Design the lower half of a clamp that carries a surgical hand instrument on a robot arm. Datum: where shaft (X, toward the arm) and cross handle (Y) meet; Z is up.

- Shaft Ø17 ±0.25 ahead of the handle, Ø16 tail behind it to X 75. Handle Ø18.5 ±0.25.
- The cover starts at Z 0.15. Its hinge axis is X 17.5, Z 0: a Ø5 shoulder screw at Y −28.5, in a 6.4 gap with two 0.5 wave washers, and a Ø7.03 pin at Y 19.5.
- M4 clamp screws at X −17, Y −28.5 and 19.5.
- The cover's heels stop on a Ø23.5 round about Y.
- Coupling, axis Z −30, face X 160: spigot Ø19.95 × 4; three M4 screws on Ø13, at 60°, 180° and 300° from straight down, reaching 9.2 past it; Ø2.5 dowel 6.5 below the axis, 2.5 proud.

Load: 22 N at X −347, any direction. Wet, washed. Ten a year.

The load sits 442 mm ahead of the place where the beam meets its gusset, which makes 9.7 Nm. A half-round trough, Ø22 outside with a 3 mm floor, has about 126 mm³ there, so it sees 77 MPa. Printed nylon would break; 6061-T6 yields at 240. I mill it and hard anodise it against washing.

The channels open upward, so one setup cuts them. The handle's channel takes away the trough's rims, and a pad 15 mm wide, down to Z −17, bridges the gap at 55 MPa. Under the shaft the floor is hollowed by 0.5 mm behind a short seat at the nose. An oversize shaft can then bend a little instead of forcing the clamp.

A 5 mm gusset leads into the boss, 27 mm wide and 42.5 mm deep. A pocket from below lightens the boss, and the tapped holes run out into it, leaving 8.5 mm of thread, about twice the screw's diameter.

The model, in FreeCAD:

```python
"""Cradle."""

import math

import FreeCAD as App
import Part
from FreeCAD import Vector

LEAD_IN = 0.5
PLAY = 0.3  # on the diameter of seats for printed pieces
RUN = 0.1
DOWEL_D = 2.5
DOWEL_IN = 3.5
THREAD_D = 4
SHAFT_D = 17
TAIL_D = 16
HANDLE_D = 18.5
TROUGH_D = 22
CRADLE_NOSE = 62
CROSS_D = 23.5
CROSS_FAR = 32.5
CRADLE_NEAR = -44
GAP = 0.3  # the halves pinch the shaft; their lugs then meet, and take what more the wing screws give
HANDLE_ROOM = 0.3  # over and under the handle, which is only keyed, so that a print at its largest doesn't prise the hinges apart
SHAFT_ROOM, ROOM_X, ROOM_END_R = 0.5, -52, 6  # under the shaft, which lies on the cradle's nose and on its own rear end, and bends between them under the pinch
NEAR_Y, FAR_Y = -28.5, 19.5  # each side has a wing screw and a hinge in line
LUG_FRONT, LUG_H, LUG_HOLE_X = -20.5, 5.1, -17
LUG_W = 7
BRACE_H = 2.5  # ties the far lug to the trough's side, so that the thin wall between them isn't twisted
BRIDGE_X, BRIDGE_FLAT, BRIDGE_W, BRIDGE_DEPTH = 20, 9, 15, 17  # carries the trough under the handle's channel
HINGE_X = 17.5
EYE_D = 11
RING_BORE = 7.15
NEAR_EYE_W = 5
RING_W = 2.5
HINGE_D = 5
BOSS_FACE, BOSS_L, BOSS_W, BOSS_DEPTH = 160, 25, 27, 42.5
BOSS_R, BOSS_EDGE_R = 9, 2
POCKET_X, POCKET_W, POCKET_L, POCKET_DEPTH = 143, 9, 21, 30  # from below: it lightens the boss, and the tapped holes open into it
GUSSET_X, GUSSET_DEPTH, GUSSET_T = 93, 36.5, 5
OFFSET = 30  # from the shaft's axis down to the coupling's
SPIGOT_D = 20
SPIGOT_IN = 4
SCREW_PCD, SCREW_ANGLES = 13, (60, 180, 300)
LUG_TOP = GAP / 2 + LUG_H
LUG_HOLES = [(LUG_HOLE_X, NEAR_Y), (LUG_HOLE_X, FAR_Y)]

X = Vector(1, 0, 0)
Y = Vector(0, 1, 0)


def plate(outline, width):
    """A plate of the (x, z) outline, its width centred on the XZ plane."""
    points = [Vector(x, -width / 2, z) for x, z in outline]
    return Part.Face(Part.makePolygon(points + points[:1])).extrude(Vector(0, width, 0))


def clamp_half(side, nose, rear, near):
    """The cross-shaped half shell with its two lugs, before the channels are cut. side: 1 above, -1 below."""
    z = side * GAP / 2
    trough = Part.makeCylinder(TROUGH_D / 2, nose + rear, Vector(-nose, 0, 0), X)
    arm = Part.makeCylinder(CROSS_D / 2, CROSS_FAR - near, Vector(0, near, 0), Y)
    room = Part.makePlane(nose + rear + 2, CROSS_FAR - near + 2, Vector(-nose - 1, near - 1, z))
    half = trough.fuse(arm).common(room.extrude(Vector(0, 0, side * CROSS_D)))
    lugs = [
        Part.makePlane(-LUG_FRONT, LUG_W, Vector(LUG_FRONT, y - LUG_W / 2, z)).extrude(Vector(0, 0, side * LUG_H))
        for y in (NEAR_Y, FAR_Y)
    ]
    brace = Part.makePlane(-LUG_FRONT, FAR_Y, Vector(LUG_FRONT, 0, z)).extrude(Vector(0, 0, side * BRACE_H))
    return half.multiFuse(lugs + [brace]).removeSplitter()


def hinge_eye(y, width, bore):
    """An eye of the cradle from y to y + width, on a web from the cross arm."""
    r = EYE_D / 2
    top = Vector(0, y, -GAP / 2)
    meet = Vector(HINGE_X - math.sqrt(r**2 - (GAP / 2) ** 2), y, -GAP / 2)
    low = Vector(HINGE_X, y, -r)
    root = Vector(0, y, -r)
    outline = Part.Wire([
        Part.LineSegment(top, meet).toShape(),
        Part.Arc(meet, Vector(HINGE_X + r, y, 0), low).toShape(),
        Part.LineSegment(low, root).toShape(),
        Part.LineSegment(root, top).toShape(),
    ])
    eye = Part.Face(outline).extrude(Vector(0, width, 0))
    return eye.cut(Part.makeCylinder(bore / 2, width + 2, Vector(HINGE_X, y - 1, 0), Y))


def channel(side, start, direction, d, length, room=0):
    """A seat for a bar of diameter d, with play at its sides and so much room at its crown."""
    return Part.makeCylinder((d + PLAY) / 2, length, start + Vector(0, 0, side * (room - PLAY / 2)), direction)


def shaft_room():
    """The hollow under the shaft, from the handle's channel forward; it runs out, rounded, into the seat at the cradle's nose."""
    end = ROOM_X - ROOM_END_R
    room = Part.makeCylinder(SHAFT_D / 2, -end, Vector(end, 0, -SHAFT_ROOM), X)
    return room.makeFillet(ROOM_END_R, [e for e in room.Edges if e.BoundBox.XMax < end + 1])


def bridge():
    """The pad under the crossing, where the handle's channel cuts through the trough's rims."""
    return plate([(-BRIDGE_X, -TROUGH_D / 4), (-BRIDGE_X, -SHAFT_D / 2 + 1), (-BRIDGE_FLAT, -BRIDGE_DEPTH), (BRIDGE_FLAT, -BRIDGE_DEPTH),
                  (BRIDGE_X, -SHAFT_D / 2 + 1), (BRIDGE_X, -TROUGH_D / 4)], BRIDGE_W)


def pocket():
    """The slot-shaped pocket in the boss, long across the tool."""
    r = POCKET_W / 2
    s = POCKET_L / 2 - r
    z = -BOSS_DEPTH
    a, b = Vector(POCKET_X - r, -s, z), Vector(POCKET_X + r, -s, z)
    c, d = Vector(POCKET_X + r, s, z), Vector(POCKET_X - r, s, z)
    outline = Part.Wire([
        Part.Arc(a, Vector(POCKET_X, -s - r, z), b).toShape(),
        Part.LineSegment(b, c).toShape(),
        Part.Arc(c, Vector(POCKET_X, s + r, z), d).toShape(),
        Part.LineSegment(d, a).toShape(),
    ])
    return Part.Face(outline).extrude(Vector(0, 0, POCKET_DEPTH))


boss_front = BOSS_FACE - BOSS_L
boss = Part.makeBox(BOSS_L, BOSS_W, BOSS_DEPTH - GAP / 2, Vector(boss_front, -BOSS_W / 2, -BOSS_DEPTH))
corners = [e for e in boss.Edges if e.BoundBox.ZLength > 1 and e.CenterOfMass.x < boss_front + 1]
boss = boss.makeFillet(BOSS_R, corners)
outer = [e for e in boss.Edges if e.BoundBox.ZLength < 1 and e.CenterOfMass.x < BOSS_FACE - BOSS_EDGE_R]
boss = boss.makeFillet(BOSS_EDGE_R, outer)

root = -TROUGH_D / 2 + 1
gusset = plate([(GUSSET_X, root), (boss_front + 1, -GUSSET_DEPTH), (boss_front + 1, root)], GUSSET_T)
cradle = boss.multiFuse([
    clamp_half(-1, CRADLE_NOSE, BOSS_FACE, CRADLE_NEAR),
    bridge(),
    gusset,
    hinge_eye(NEAR_Y - NEAR_EYE_W / 2, NEAR_EYE_W, HINGE_D + RUN),
    hinge_eye(FAR_Y - RING_W / 2, RING_W, RING_BORE),
]).removeSplitter()

# Channels for shaft, tail and handle
cuts = [
    channel(-1, Vector(-CRADLE_NOSE, 0, 0), X, SHAFT_D, CRADLE_NOSE),
    shaft_room(),
    channel(-1, Vector(0, 0, 0), X, TAIL_D, BOSS_FACE),
    channel(-1, Vector(0, CRADLE_NEAR, 0), Y, HANDLE_D, CROSS_FAR - CRADLE_NEAR, HANDLE_ROOM),
    pocket(),
]
# The lugs are tapped for the wing screws
for x, y in LUG_HOLES:
    cuts.append(Part.makeCylinder(THREAD_D / 2, LUG_TOP, Vector(x, y, -LUG_TOP)))
# H7 seat of the coupling's spigot, with three tapped holes and one for the clocking dowel
r = SPIGOT_D / 2
seat = Part.makeCylinder(r, SPIGOT_IN - LEAD_IN, Vector(BOSS_FACE - SPIGOT_IN, 0, -OFFSET), X)
cuts.append(seat.fuse(Part.makeCone(r, r + LEAD_IN, LEAD_IN, Vector(BOSS_FACE - LEAD_IN, 0, -OFFSET), X)))
for angle in SCREW_ANGLES:
    a = math.radians(angle)
    at = Vector(POCKET_X, SCREW_PCD / 2 * math.sin(a), -OFFSET - SCREW_PCD / 2 * math.cos(a))
    cuts.append(Part.makeCylinder(THREAD_D / 2, BOSS_FACE - POCKET_X, at, X))
cuts.append(Part.makeCylinder((DOWEL_D + RUN) / 2, DOWEL_IN,
                              Vector(BOSS_FACE - SPIGOT_IN - DOWEL_IN, 0, -OFFSET - SCREW_PCD / 2), X))
for tool in cuts:
    cradle = cradle.cut(tool)

result = cradle.removeSplitter()
Part.show(result)
```
